Once a turn, a small flag on a rotary table must pass through a slotted photo sensor on the housing. Take the midpoint between the flag's two screws as the datum.

- Table: a flat 61.5 mm from the axis, with two M2.5 threads side by side, 8 mm apart. The flat ends 9.5 mm below the screws; below that the table's rim stands 0.5 mm proud of it.
- Sensor: a slot 3 mm wide, centred 71 mm from the axis. Its mouth is 22 mm below the screws and its floor 37.5 mm below. The flag should reach at least 7 mm into it.
- The sensor's top must pass freely under the rest of the flag.
- Housing: on one side its top reaches out under the flag's path, 32.5 mm below the screws. The flag must pass over it.
- The machines are hired out, and hands and cables catch on the flag: 30 N at its tip must not bend it for good.
- 800 a year, indoors.

The blade has to step out 9.5 mm from its seat and then hang down, so a strip bent to a Z does the job: down the flat, out over the sensor, and down into the slot. It is cut by laser and bent.

The slot sets the thickness. At 1.2 mm, the blade has 0.9 mm of air on each side. Its tip ends 30.5 mm below the screws, 8.5 mm into the slot, 7 mm above its floor and 2 mm above the housing's top. The level arm passes 11 mm above the sensor.

The 30 N knock sets the material. On a strip 4.5 mm wide, with 27.5 mm from the tip to the ear, it causes 30 × 27.5 / 1.08 = 760 MPa. Soft sheet would stay bent, so I use C45, bent soft with 1.8 mm inside radii, then hardened and tempered to 40 to 45 HRC, where it yields above 1000 MPa. The usual temper for machine parts, under 500 MPa, would stay bent too. An ear of 14 × 6 mm takes both screws, and a zinc flake coating keeps off rust. It must not be electroplated: the hydrogen from the bath can crack steel this hard.

CAD program (CadQuery, mm):

```python
"""Home flag. Origin: on the seat, between the screws."""

import cadquery as cq

BEAM_R = 71
FLAG_T, FLAG_W, FLAG_ARM_Z, FLAG_TIP_Z = 1.2, 4.5, 110, 89  # spring tempered: bears 30 N at its tip
FLAG_BEND_R = 1.8  # carbon steel takes no tighter bend
FLAG_SCREW_Z, FLAG_SCREW_Y, FLAG_HOLE_D, FLAG_EAR = 119.5, 4, 2.7, (14, 6)
FLAG_SEAT_R = 61.5

FLAG_STEP = BEAM_R - FLAG_T / 2 - FLAG_SEAT_R  # from the seat to the blade
FLAG_DROP, FLAG_TIP = FLAG_SCREW_Z - FLAG_ARM_Z + FLAG_T / 2, FLAG_SCREW_Z - FLAG_TIP_Z  # arm's middle and blade's tip under the screws

arm_top, arm_bottom = -FLAG_DROP + FLAG_T / 2, -FLAG_DROP - FLAG_T / 2
near = cq.selectors.NearestToPointSelector

blade = (
    cq.Workplane("XZ")
    .polyline([
        (0, 0),
        (0, arm_bottom),
        (-FLAG_STEP, arm_bottom),
        (-FLAG_STEP, -FLAG_TIP),
        (-FLAG_STEP - FLAG_T, -FLAG_TIP),
        (-FLAG_STEP - FLAG_T, arm_top),
        (-FLAG_T, arm_top),
        (-FLAG_T, 0),
    ])
    .close()
    .extrude(FLAG_W / 2, both=True)
    # inside of the bends
    .edges(near((-FLAG_T, 0, arm_top)) + near((-FLAG_STEP, 0, arm_bottom)))
    .fillet(FLAG_BEND_R)
    # outside of the bends
    .edges(near((0, 0, arm_bottom)) + near((-FLAG_STEP - FLAG_T, 0, arm_top)))
    .fillet(FLAG_BEND_R + FLAG_T)
)

ear = (
    cq.Workplane("YZ")
    .rect(*FLAG_EAR)
    .extrude(-FLAG_T)
    .edges("|X")
    .fillet(FLAG_T)
    .cut(
        cq.Workplane("YZ")
        .pushPoints([(-FLAG_SCREW_Y, 0), (FLAG_SCREW_Y, 0)])
        .circle(FLAG_HOLE_D / 2)
        .extrude(-FLAG_T)
    )
)

result = blade.union(ear)
```
